- Carries a camera of about 100 g in front of an aircraft's nose, and lets it be set by hand anywhere from level to 90° down.
- Datum: the tilt axis; Y rearward, Z up, in mm.
- Frame plate: underside at Z = 3, front edge at Y = 8.5. Two M3 screws at X = ±10, Y = 22.
- Camera: a 24 wide knuckle on an M4 bolt along the axis. A 0.8 thick rubber disc lies on one side of it and a wave washer, 0.6 when pressed, on the other. The washer presses with 120 N.
- The camera's flat underside lies 8 from the axis and must be stopped at both ends of the tilt.
- Spray, sun, rotor vibration.
- 200 a year.

Two ears and a foot do the job, and the ears can also be the stops. Their top and front faces both lie 8 mm from the axis, so the camera's flat underside rests on one when level and on the other when it looks straight down.

The corner between those faces must not rub on the way. An 8 mm radius about the axis would touch all through the turn. With 10 mm, the camera clears it by 0.8 mm at mid-travel.

The ears stand 25.4 mm apart, which is knuckle, disc and pressed washer together. The washer pushes them apart with 120 N, and the M4 bolt carries that between its head and nut. The 4 mm ears are only pressed through their thickness, with about 5 MPa under the head. Alone they would bend: 120 N at 9 mm from the foot, on a section 10 mm high and 4 mm thick, gives 40 MPa, and PA12 would creep under that. So the nut is run up until the ears stand 25.4 mm apart with the washer in place. In front of the plate they rise past its underside, 1.5 mm clear of its edge.

The foot is 5 mm thick with two 3.4 mm holes. Printed PA12 suits 200 a year without a tool. It is tough and can make ears and foot in one piece.

CAD program (build123d, mm):

```python
"""Camera bracket. Two ears whose top and front flats end the tilt; a wave washer on one side of the knuckle presses it onto a rubber disc on the other."""

from build123d import *

CENTRE = [(0, 0)]
CLEAR = {3: 3.4, 4: 4.5, 5: 5.5}  # ISO 273 medium
ARM_Z = 280
PLATE_T = 3
CLAMP_H = 36
DECK_Z = ARM_Z - CLAMP_H / 2
BELLY_Z = DECK_Z - PLATE_T
WAVE_GAP = 0.6
TILT_AT = (0, -296, 256)
TILT_R = 8
KNUCKLE_W, EAR_T = 24, 4
TILT_PAD = (12, 4.3, 0.8)  # a rubber disc that the wave washer presses with 120 N: about 0.5 N m
BRACKET_SCREWS = [(x, -274) for x in (-10, 10)]
DOWN = (Align.CENTER, Align.CENTER, Align.MAX)


def level(z, down=False):
    """The horizontal plane at z, facing up or down; its X is the piece's either way, its Y only when it faces up."""
    return Plane((0, 0, z), (1, 0, 0), (0, 0, -1 if down else 1))


def holes(face, spots, d, depth, mode=Mode.SUBTRACT):
    """Round holes that go in from a plane."""
    with Locations(face), Locations(*spots):
        Cylinder(d / 2, depth, align=DOWN, mode=mode)


def slab(x, y, z, r=0, mode=Mode.ADD):
    """A block between the given limits, with upright edges of radius r."""
    with BuildSketch(level(z[0])) as plan, Locations((sum(x) / 2, sum(y) / 2)):
        RectangleRounded(x[1] - x[0], y[1] - y[0], r) if r else Rectangle(x[1] - x[0], y[1] - y[0])
    extrude(plan.sketch, z[1] - z[0], mode=mode)


under, reach = BELLY_Z - TILT_AT[2], BRACKET_SCREWS[0][1] - TILT_AT[1]
inner = (-KNUCKLE_W / 2 - TILT_PAD[2], KNUCKLE_W / 2 + WAVE_GAP)
with BuildPart() as bracket:
    slab((inner[0] - EAR_T, inner[1] + EAR_T), (TILT_R + 1, reach + 6), (under - 5, under))
    for x in (inner[0] - EAR_T, inner[1]):
        with BuildSketch(Plane.YZ.offset(x)) as ear:
            Polygon((-TILT_R, -TILT_R), (TILT_R, -TILT_R), (reach - 6, under - 5), (reach - 6, under),
                    (TILT_R - 1, under), (TILT_R - 1, TILT_R), (-TILT_R, TILT_R), align=None)
            fillet(ear.vertices().sort_by_distance((-TILT_R, TILT_R, 0))[0], TILT_R + 2)
        extrude(amount=EAR_T)
    holes(Plane.YZ.offset(30), CENTRE, 4.3, 60)
    holes(level(under), [(x, reach) for x, _ in BRACKET_SCREWS], CLEAR[3], 5)

result = bracket.part
```
